Camera pods stand in front of a square tube on a rover, turned 20 degrees inward. Each needs a bracket that lets its tilt be set once and then clamped.

Datum: the tube's edge between its front face and its inner side wall, at the pod's height.

- The side wall, 40 mm deep, has M5 threads 12 and 28 mm behind the edge.
- The pod has a flat metal face, turned 20 degrees inward, with an M4 pivot thread 34 mm and 11.6 mm from the datum, forward and inward. The face lies on the bracket's outer side.
- A second M4 thread lies 18 mm ahead of the pivot.
- The pod reaches across the bracket's end: its flash housing begins 24 mm above the pivot and its face plate 32 mm ahead, and both tilt with it.
- Tilt: 15 degrees up to 45 down.
- A branch may push sideways with 50 N, 52 mm ahead of the pivot.
- The pod's 3 W of heat should reach the tube.
- Twelve a year.

One bend of 20 degrees gives the inward turn, so nobody has to set that angle by hand. The bracket is laser-cut from 4 mm 5052, folded once and left bare, so that heat passes from the pod to the tube.

The leg lies on the tube's side wall with two 5.5 mm holes. The cheek reaches forward to a 4.2 mm pivot hole, with an arc slot of 18 mm radius round it that covers the whole tilt. Its end is rounded to 24 mm, which leaves 3.9 mm of metal outside the slot. Its upper corner is cut back, so that the flash housing clears it by 1.3 mm at 45 degrees down, where they come closest.

The branch's push bends the leg at the front screw with about 50 x 100 = 5 N m. The strip is 30 mm high there, less a 5.5 mm hole, so the stress is about 77 MPa, well within what this sheet bears.

The model, in FreeCAD:

```python
"""Rear pod bracket. The leg lies on the tube's inner wall (x = 0); the cheek is bent inward by the toe-in.

The origin lies 2 mm in front of the tube's edge, at the pod's height; -y is forward, -x inward and z up.
"""

import math
import FreeCAD as App
import Part
from FreeCAD import Vector

CLEAR = {3: 3.4, 4: 4.5, 5: 5.5, 6: 6.6, 8: 9, 10: 11}  # clearance holes; a hole at the thread's own size is tapped
TOE_IN, TILT_RANGE = 20, (-15, 45)
CLAMP_R = 18
CHEEK_T = 4
CHEEK_H = 30
CHEEK_REACH = 34
CHEEK_R = 24
CHEEK_LEG = 38
CHEEK_SCREWS = (14, 30)


def prism(edges):
    """A closed outline in XY, extruded by CHEEK_H each way."""
    face = Part.Face(Part.Wire(edges))
    return face.translated(Vector(0, 0, -CHEEK_H)).extrude(Vector(0, 0, 2 * CHEEK_H))


def arc(a, b, c):
    return Part.Arc(a, b, c).toShape()


def on_arc(radius, tilt):
    """A point of the cheek, as (forward from its bend, up), so far from the pod's pivot and tilted down so far."""
    return Vector(CHEEK_REACH + radius * math.cos(math.radians(tilt)), -radius * math.sin(math.radians(tilt)), 0)


toe, half = math.radians(TOE_IN), CHEEK_H / 2
ahead = Vector(-math.sin(toe), -math.cos(toe), 0)
inward = ahead.cross(Vector(0, 0, 1))
cheek = App.Placement(Vector(0, 0, 0), App.Rotation(ahead, Vector(0, 0, 1), inward, "XYZ"))
up, down = TILT_RANGE

# The folded sheet, with its bend rounded inside and outside
outer_bend = Vector(0, 0, 0)
inner_bend = Vector(-CHEEK_T, CHEEK_T * math.tan(toe / 2), 0)
section = Part.makePolygon([
    Vector(0, CHEEK_LEG, 0), outer_bend, ahead * 70,
    ahead * 70 + inward * CHEEK_T, inner_bend, Vector(-CHEEK_T, CHEEK_LEG, 0),
    Vector(0, CHEEK_LEG, 0),
])
sheet = prism(section.Edges)
for corner, radius in ((inner_bend, CHEEK_T + 1), (outer_bend, 2 * CHEEK_T + 1)):
    sheet = sheet.makeFillet(radius, [e for e in sheet.Edges if e.CenterOfMass.distanceToPoint(corner) < 0.01])

# The cheek's outline
first, last = on_arc(CHEEK_R, down + 22), on_arc(CHEEK_R, up - 13)
sides = Part.makePolygon([
    first, Vector(CHEEK_REACH - 8, -half, 0), Vector(-50, -half, 0),
    Vector(-50, half, 0), Vector(CHEEK_REACH + 12, half, 0), last,
])
outline = prism(sides.Edges + [arc(last, on_arc(CHEEK_R, 0), first)])
outline = outline.makeFillet(4, [e for e in outline.Edges if e.BoundBox.ZLength > 1])

# The clamp screw's curved slot and the pivot's hole
pivot, r = on_arc(0, 0), 4.2 / 2
slot = prism([
    arc(on_arc(CLAMP_R + r, up), on_arc(CLAMP_R + r, 0), on_arc(CLAMP_R + r, down)),
    arc(on_arc(CLAMP_R + r, down), on_arc(CLAMP_R, down) + on_arc(r, down + 90) - pivot, on_arc(CLAMP_R - r, down)),
    arc(on_arc(CLAMP_R - r, down), on_arc(CLAMP_R - r, 0), on_arc(CLAMP_R - r, up)),
    arc(on_arc(CLAMP_R - r, up), on_arc(CLAMP_R, up) + on_arc(r, up - 90) - pivot, on_arc(CLAMP_R + r, up)),
])
hole = Part.makeCylinder(r, 2 * CHEEK_H, pivot - Vector(0, 0, CHEEK_H))
outline = outline.cut(slot).cut(hole)

bracket = sheet.common(outline.transformed(cheek.toMatrix()))

# The corners of the leg's rear end
bracket = bracket.makeFillet(3, [
    e for e in bracket.Edges
    if e.CenterOfMass.y > CHEEK_LEG - 0.01 and e.BoundBox.XLength > 1
])
for y in CHEEK_SCREWS:
    bracket = bracket.cut(Part.makeCylinder(CLEAR[5] / 2, CHEEK_T, Vector(-CHEEK_T, y, 0), Vector(1, 0, 0)))

result = bracket
Part.show(result)
```
